- Top pulley of a belt lift. The belt carries a bucket up to it and then round it, so the bucket's ties must run over the pulley too.
- Datum: the outer end, 0 mm; positive inboard.
- Belt: XL, 5.08 mm pitch, 6.35 wide, centred at 6 mm. One turn must move it 81.28 mm.
- Ties: two nylon straps, 2.5 wide and 1 thick, go round the belt. Each lies in a gap between belt teeth, 33.75° to either side of the shaft's flat. Their heads stand 3.5 mm inboard of the belt's edge, outside its teeth.
- Shaft: 7.94 mm, with a flat centred at 18.5 mm and a clip at 21.5 mm as the stop.
- Outer end: a gear or a bush flange stands close to it.
- Load: 30 N of belt pull at stall, below 1 turn a second.
- Quantity: 2 a year.

The straps are what make this pulley special. Where each lies in a gap of the belt, a pulley tooth would press on it. Two of the 16 teeth are therefore cut down by 1.1 mm over 11 mm of length, enough for the 1 mm strap.

The tie heads set the width. They reach 12.7 mm from the outer end, so the toothed face is 14 mm long and the flange stands beyond them. The flange is 31 mm across and 1.5 thick, and rises 1.8 mm above the belt's back.

A 17 mm hub, 6 mm long, ends at the clip and takes an M3 set screw on the shaft's flat. Its screw hole is printed at 2.5 mm and tapped.

I print it in PA12. The short teeth cost nothing extra that way, while a cutter would need a special step for them. The 8 mm bore is reamed to run true on the shaft.

The part in CadQuery (millimetres):

```python
"""Pulley."""

import math
import cadquery as cq

M3_CORE = 2.5
BELT_PITCH = 5.08
BELT_LAND = 0.254
PULLEY_TEETH = 16
PULLEY_FACE = 14
PITCH_R = PULLEY_TEETH * BELT_PITCH / (2 * math.pi)
MM_PER_DEGREE = PULLEY_TEETH * BELT_PITCH / 360
GROOVE_DEPTH, GROOVE_MOUTH, GROOVE_FLOOR = 1.4, 3.3, 1.7
FLANGE_D, FLANGE_T, PULLEY_HUB_D, PULLEY_HUB_L = 31, 1.5, 17, 6
PULLEY_L = PULLEY_FACE + FLANGE_T + PULLEY_HUB_L
PULLEY_SCREW = PULLEY_L - PULLEY_HUB_L / 2  # set screw from the outer end; its hole is printed at the core size and tapped
EDGE = 0.4
BORE = 8
TIE_SPAN = 3 * BELT_PITCH
TIE_ANGLE = TIE_SPAN / 2 / MM_PER_DEGREE  # from the set screw round to each tie, and so to each short tooth
RELIEF_DEPTH, RELIEF_L = 1.1, 11  # the two teeth of each top pulley that meet the ties are cut down by a strap's thickness

r = PITCH_R - BELT_LAND

# the groove's flanks run on past the rim, to twice the depth
outer = GROOVE_MOUTH - GROOVE_FLOOR / 2
groove = (
    cq.Workplane("XY")
    .polyline([
        (GROOVE_DEPTH, outer),
        (-GROOVE_DEPTH, GROOVE_FLOOR / 2),
        (-GROOVE_DEPTH, -GROOVE_FLOOR / 2),
        (GROOVE_DEPTH, -outer),
    ])
    .close()
    .extrude(PULLEY_FACE)
    .val()
)
grooves = (
    cq.Workplane("XY")
    .polarArray(r, 0, 360, PULLEY_TEETH)
    .eachpoint(lambda loc: groove.moved(loc))
)

# room for the two belt ties
relief = (
    cq.Workplane("XY")
    .box(GROOVE_DEPTH, BELT_PITCH - GROOVE_FLOOR, RELIEF_L, centered=(False, True, False))
    .val()
)
reliefs = (
    cq.Workplane("XY")
    .polarArray(r - RELIEF_DEPTH, -TIE_ANGLE, 2 * TIE_ANGLE, 2)
    .eachpoint(lambda loc: relief.moved(loc))
)

flange = cq.Workplane("XY", origin=(0, 0, PULLEY_FACE)).circle(FLANGE_D / 2).extrude(FLANGE_T)
hub = cq.Workplane("XY", origin=(0, 0, PULLEY_FACE)).circle(PULLEY_HUB_D / 2).extrude(PULLEY_L - PULLEY_FACE)
screw = cq.Workplane("YZ", origin=(0, 0, PULLEY_SCREW)).circle(M3_CORE / 2).extrude(PULLEY_HUB_D)

pulley = (
    cq.Workplane("XY")
    .circle(r)
    .extrude(PULLEY_FACE)
    .cut(grooves)
    .cut(reliefs)
    .union(flange)
    .union(hub)
    .faces(">Z")
    .workplane(origin=(0, 0, 0))
    .hole(BORE)
    .edges("%CIRCLE")
    .filter(lambda e: round(e.radius(), 3) in (BORE / 2, FLANGE_D / 2))
    .chamfer(EDGE)
    .cut(screw)
)

result = pulley
```
